On a probe positioner an upright post is both the pivot of a bell crank and the holder of a micrometer. This part keeps the crank on the post and fastens the micrometer.

Heights are from the post's step.
- Post: 9.97 mm in diameter below the step, 8.97 mm above it, ending at 4.4 mm. It is bored 7 mm for the micrometer's stem and has a 2.7 mm cross hole at 2.2 mm.
- Crank: hub 15 mm across, top face at -0.1 mm. It must turn freely but not rise.
- Micrometer: its 12 mm shoulder rests on the post's end. The stem must be held against 13 N of upward thrust and be removable with a hexagon key.
- 200 a year, dry indoor use.

The post's wall around the stem is only 1 mm thick, too thin for a useful thread. The ring therefore carries the thread, and its screw passes through the post's cross hole to grip the stem. One M2.5 set screw does both jobs: it clamps the micrometer, and it ties the ring to the post.

The bore is 9 mm and the ring sits on the step, which leaves the 0.1 mm over the crank without any adjustment. An outside diameter of 14 mm gives a wall of 2.5 mm for the thread and covers most of the hub. The height is 4.4 mm, flush with the post's end, so the micrometer's shoulder still seats on the post.

It is turned from C45 bar, cross drilled and tapped at half height, and blackened. The top edge has a 0.3 mm chamfer.

The model, in build123d:

```python
"""Collar."""

from build123d import *

LEFT = (-1, 0, 0)
CUT = Mode.SUBTRACT
HANGS = (Align.CENTER, Align.CENTER, Align.MAX)
COLLAR_D, COLLAR_H = 14, 4.4
COLLAR_BORE = 9  # the collar sits on a step, 0.1 above the crank


def at(point, way):
    return Plane(point, z_dir=way).location


def holes(face, points, d, depth):
    with Locations(*[at(p, face) for p in points]):
        Cylinder(d / 2, depth, align=HANGS, mode=CUT)


def turned(*steps, mode=Mode.ADD):
    """Revolves (diameter, z) points about the z axis."""
    with BuildSketch(Plane.XZ) as section:
        Polygon((0, steps[0][1]), *[(d / 2, z) for d, z in steps], (0, steps[-1][1]), align=None)
    revolve(section.sketch, Axis.Z, mode=mode)


with BuildPart() as collar:
    turned((COLLAR_D, 0), (COLLAR_D, COLLAR_H - 0.3), (COLLAR_D - 0.6, COLLAR_H))
    Hole(COLLAR_BORE / 2)
    holes(LEFT, [(0, 0, COLLAR_H / 2)], 2.5, COLLAR_D)

result = collar.part
```
